Inside each end block of an air cylinder a spring holds a 3 mm ball on its seat. Air coming in lifts the ball. This part backs the spring and limits the lift.

Depths from the floor of the block's tube seat:
- M5 x 0.5 thread to 3.5 mm, a 4.5 mm bore to a step at 4.3 mm, then a 3.7 mm chamber with the ball.
- The seated ball's centre is at 5.78 mm; it should lift about 0.8 mm.
- The tube's end covers part of the hole, so nothing may stand above the floor.

Spring: 2.2 mm outside, 0.15 mm wire, 3.8 mm free, to be held at 2.6 mm and kept upright.

Lifted, the ball must leave a way for air of at least 1.5 mm². The part must come out again with a screwdriver. 2,000 a year.

I make it a small screw-in cup, turned from C360 brass, which cuts cleanly at this size and needs no plating on its fine thread.

It is 3.8 mm long and seats its 4.3 mm nose on the step, so its other end lies 0.5 mm below the floor and the tube can trap it. The step, not the fitter's feel, sets the ball's lift. The ball meets the edge of the 2.4 mm cup after 0.78 mm.

The cup guides the 2.2 mm spring, and its floor, 1.5 mm thick, holds the spring at 2.6 mm.

A lifted ball would close a plain rim. A slot across the rim, 2 mm wide and 1.1 mm deep, leads the air in below the ball, and a 1.6 mm hole through the floor passes it on with 2.0 mm². The outer end has a 1 mm screwdriver slot, 0.7 mm deep. The thread is 2.2 mm long, about four turns.

The part in build123d (millimetres):

```python
"""Check retainer. A screw-in cup that guides the spring; its slotted rim seats on a step, stops the ball and lets air by.
The tube's end keeps it from backing out.
z = 0 is the end with the screwdriver slot, 0.5 below the floor of the tube seat; z runs into the block."""

from math import radians, tan
from build123d import *

CHECK_THREAD = 5
LEAD_IN = 0.6
LEAD_ANGLE = 30
RETAINER_L = 3.8
RETAINER_THREAD_L, RETAINER_NOSE_D = 2.2, 4.3
DRIVER_SLOT_W, DRIVER_SLOT_DEPTH = 1, 0.7
CUP_D, CUP_LEAD, CUP_FLOOR, CUP_HOLE = 2.4, 0.2, 1.5, 1.6
CUP_SLOT_W, CUP_SLOT_DEPTH = 2, 1.1  # air passes the lifted ball here


def half_section(*corners, plane=Plane.XZ):
    """Half of a round piece's section, from (diameter, height) corners."""
    with BuildSketch(plane) as section:
        Polygon(*[(d / 2, z) for d, z in corners], align=None)
    return section.sketch


def lead_in(d, depth, length=LEAD_IN, angle=LEAD_ANGLE):
    """Cone that widens the mouth of a bore."""
    return (d + 2 * length * tan(radians(angle)), depth), (d, depth + length)


def stepped_hole(mouth, way, *wall):
    """Cuts a hole into the piece in work, along way from mouth; wall lists (diameter, depth)."""
    across = Plane(mouth, z_dir=way).x_dir
    plane = Plane(mouth, x_dir=across, z_dir=across.cross(Vector(way)))
    floor = [(0, wall[-1][1])] if wall[-1][0] else []
    revolve(half_section((0, wall[0][1]), *wall, *floor, plane=plane), Axis(mouth, way), mode=Mode.SUBTRACT)


nose = RETAINER_THREAD_L + (CHECK_THREAD - RETAINER_NOSE_D) / 2
with BuildPart() as cup:
    revolve(half_section((0, 0), (CHECK_THREAD, 0), (CHECK_THREAD, RETAINER_THREAD_L), (RETAINER_NOSE_D, nose),
                         (RETAINER_NOSE_D, RETAINER_L), (0, RETAINER_L)), Axis.Z)
    stepped_hole((0, 0, RETAINER_L), (0, 0, -1), *lead_in(CUP_D, 0, CUP_LEAD, 45), (CUP_D, RETAINER_L - CUP_FLOOR),
                 (CUP_HOLE, RETAINER_L - CUP_FLOOR), (CUP_HOLE, RETAINER_L))
    with BuildSketch(Plane.XY.offset(RETAINER_L)):
        Rectangle(2 * CHECK_THREAD, CUP_SLOT_W)
    extrude(amount=-CUP_SLOT_DEPTH, mode=Mode.SUBTRACT)
    with BuildSketch():
        Rectangle(DRIVER_SLOT_W, 2 * CHECK_THREAD)
    extrude(amount=DRIVER_SLOT_DEPTH, mode=Mode.SUBTRACT)

result = cup.part
```
